Close the top of a vacuum ejector's body over its two valve cartridges. Datum: body top, front, mid-width; x back, y toward the arm, z up. The body, 60 × 15.5 mm, has M2 threads at x 10 and 56, y ±5.9. Its supply channel, up to 4 mm wide, runs from (21.5, −2.7) through both cartridges; a 1.15 mm gasket needs 22% squeeze. Cartridges at x 28 and 44 reach z 7.7; their 1 mm rings need bores of 11.4 at z 2.2 and 11.0 at z 7, and they breathe at z 3.9. An M4 × 0.5 needle from the front, at y 2, z 4, with a 3.4 mm ring for a 3.0 bore, throttles air from (18, 2) to (13.3, 2). Pilot air crosses at (36, 0), (50.6, 4.6), (28, −2.4) and (44, −2.4) to a plate above. Air reaches 0.7 MPa. 20,000 a year.

Two cartridges, a needle and four pilot passages share one narrow piece. At 20,000 a year it is injection moulded in PBT-GF30, so most of its bores and pockets come from the tool.

- **Cartridge bores:** 11.4 mm, stepping to 11.0 above the 0.8 mm breathers. The upper ring therefore passes the breather before it is squeezed. The ceiling at 7.8 leaves the cartridge 0.1 mm of play.
- **Gasket recess:** 0.9 mm deep, which squeezes the 1.15 mm gasket by 0.25, or 22%.
- **Needle hole:** 3.5 mm under the thread, so the 3.4 mm ring slips through, then 3.0 for the ring. The 1.5 mm seat lies 14.5 from the front, between the two air holes. A slide cores the hole and the thread is tapped.
- **Pockets:** open to the underside, they thin the heavy places and leave 2 mm on top.

The breathers come out on the arm side, so the arm needs a shallow relief there.

The model, in CadQuery:

```python
"""Valve cover."""

import math

import cadquery as cq

WIDTH, HEIGHT = 15.5, 70
HALF = WIDTH / 2
BODY_L = 60
COVER_H = 9
EDGE = 0.4
DRAFT = 0.5
RECESS = 0.9
BEAD = 1
BULGE = 0.1
RELEASE_X, SUPPLY_X = 28, 44
POPPETS = [(RELEASE_X, 0), (SUPPLY_X, 0)]
HEAD_BORE = 11.4
TOP_BORE = 11
SEAT_Z = 63
SLEEVE_H = 14.7
CEILING_Z, BREATHER_Z, BREATHER_D = SEAT_Z + SLEEVE_H + 0.1 - HEIGHT, 3.9, 0.8  # in the valve cover, whose ceilings trap the sleeves
NEEDLE_Y, NEEDLE_Z = 2, 4
NEEDLE_D, NEEDLE_THREAD, NEEDLE_BORE, NEEDLE_SEAT, NEEDLE_SEAT_X = 4, 6.4, 3, 1.5, 14.5
WELL, RISER, DROP, VENT, PILOT_FEED = (21.5, -2.7), (18, NEEDLE_Y), (13.3, NEEDLE_Y), (50.6, 4.6), (36, 0)
LANE_W = 1.2
LANE_Y = 2.4
COVER_SCREWS = [(x, y) for x in (10, 56) for y in (-5.9, 5.9)]
LEAD_IN = 0.8
GALLERY = [(3, [WELL, POPPETS[0]]), (4, POPPETS)]
COVER_WAYS = GALLERY + [(HEAD_BORE + 0.2, [p]) for p in POPPETS] + [
    (3.2, [RISER]), (2.2, [DROP]), (1.8, [VENT]), (0, [DROP, RISER, POPPETS[0]]), (0, [POPPETS[1], VENT])]
LANE_HOLES = [PILOT_FEED, VENT, (RELEASE_X, -LANE_Y), (SUPPLY_X, -LANE_Y)]
NEEDLE_TAP_D, NEEDLE_TAP_DEPTH = 3.5, 7.2


def rounded(x, y, length, width, radius):
    """A rectangle with rounded corners, centred on (x, y)."""
    return cq.Sketch().push([(x, y)]).rect(length, width).reset().vertices().fillet(radius)


def tracks(ways, grow, depth):
    """Round-ended passages, wider by grow on each side."""
    room = cq.Workplane("XY")
    for width, way in ways:
        w = width + 2 * grow
        if len(way) == 1:
            room = room.union(cq.Workplane("XY").pushPoints(way).circle(w / 2).extrude(depth))
        for (ax, ay), (bx, by) in zip(way, way[1:]):
            length = math.hypot(bx - ax, by - ay)
            angle = math.degrees(math.atan2(by - ay, bx - ax))
            room = room.union(
                cq.Workplane("XY")
                .pushPoints([((ax + bx) / 2, (ay + by) / 2)])
                .slot2D(length + w, w, angle)
                .extrude(depth)
            )
    return room


def poppet_bore():
    head, top, step = HEAD_BORE / 2, TOP_BORE / 2, BREATHER_Z + 0.5  # stepped, so that the top ring clears the breather
    return (
        cq.Workplane("XZ")
        .polyline([(0, RECESS), (head + 0.2, RECESS), (head, RECESS + 0.5), (head, step), (top, step + LEAD_IN),
                   (top, CEILING_Z), (0, CEILING_Z)])
        .close()
        .revolve(360, (0, 0, 0), (0, 1, 0))
    )


def needle_hole():
    """The needle's ring clears the thread's crests, and a cone leads it into its bore."""
    thread, tap, bore, seat = NEEDLE_D / 2, NEEDLE_TAP_D / 2, NEEDLE_BORE / 2, NEEDLE_SEAT / 2
    return (
        cq.Workplane("XY", origin=(0, NEEDLE_Y, NEEDLE_Z))
        .polyline([
            (0, 0), (0, thread), (NEEDLE_THREAD, thread), (NEEDLE_THREAD, tap), (NEEDLE_TAP_DEPTH, tap),
            (NEEDLE_TAP_DEPTH + LEAD_IN, bore), (NEEDLE_SEAT_X, bore),
            (NEEDLE_SEAT_X, seat), (RISER[0], seat), (RISER[0], 0)])
        .close()
        .revolve(360, (0, 0, 0), (1, 0, 0))
    )


cover = (
    cq.Workplane("XY")
    .placeSketch(rounded(BODY_L / 2, 0, BODY_L, WIDTH, EDGE))
    .extrude(COVER_H, taper=DRAFT)
    .cut(tracks(COVER_WAYS, BEAD + BULGE, RECESS))
)
for x, y in POPPETS:
    cover = cover.cut(poppet_bore().translate((x, y, 0)))

# coring, sized at its ceiling and wider at its mouth by the draft
core_h = COVER_H - 2
flare = core_h * math.tan(math.radians(DRAFT))
for x, y, length, width in ((4.5, -3.8, 5.6, 4.4), (15.2, -3.8, 5.4, 4.4), (56.3, 0, 3.8, 6), (36, -5.1, 3, 2), (36, 5.1, 3, 2),
                            (18, 6.1, 8.4, 1), (20.2, -6.3, 2.4, 1), (52.2, -4.4, 2, 3.4)):
    core = (
        cq.Workplane("XY")
        .placeSketch(rounded(x, y, length + 2 * flare, width + 2 * flare, 0.45 + flare))
        .extrude(core_h, taper=DRAFT)
    )
    cover = cover.cut(core)

screw_holes = cq.Workplane("XY").pushPoints(COVER_SCREWS).circle(1.1).extrude(COVER_H + 1)
lane_holes = cq.Workplane("XY").pushPoints(LANE_HOLES).circle(LANE_W / 2).extrude(COVER_H + 1)
needle_ways = cq.Workplane("XY").pushPoints([RISER, DROP]).circle(1).extrude(NEEDLE_Z + 1)
cover = cover.cut(screw_holes).cut(lane_holes).cut(needle_ways).cut(needle_hole())

# breathers under the pistons
breathers = (
    cq.Workplane("XZ", origin=(0, HALF, 0))
    .pushPoints([(x, BREATHER_Z) for x, _ in POPPETS])
    .circle(BREATHER_D / 2)
    .extrude(HALF)
)
result = cover.cut(breathers)
```
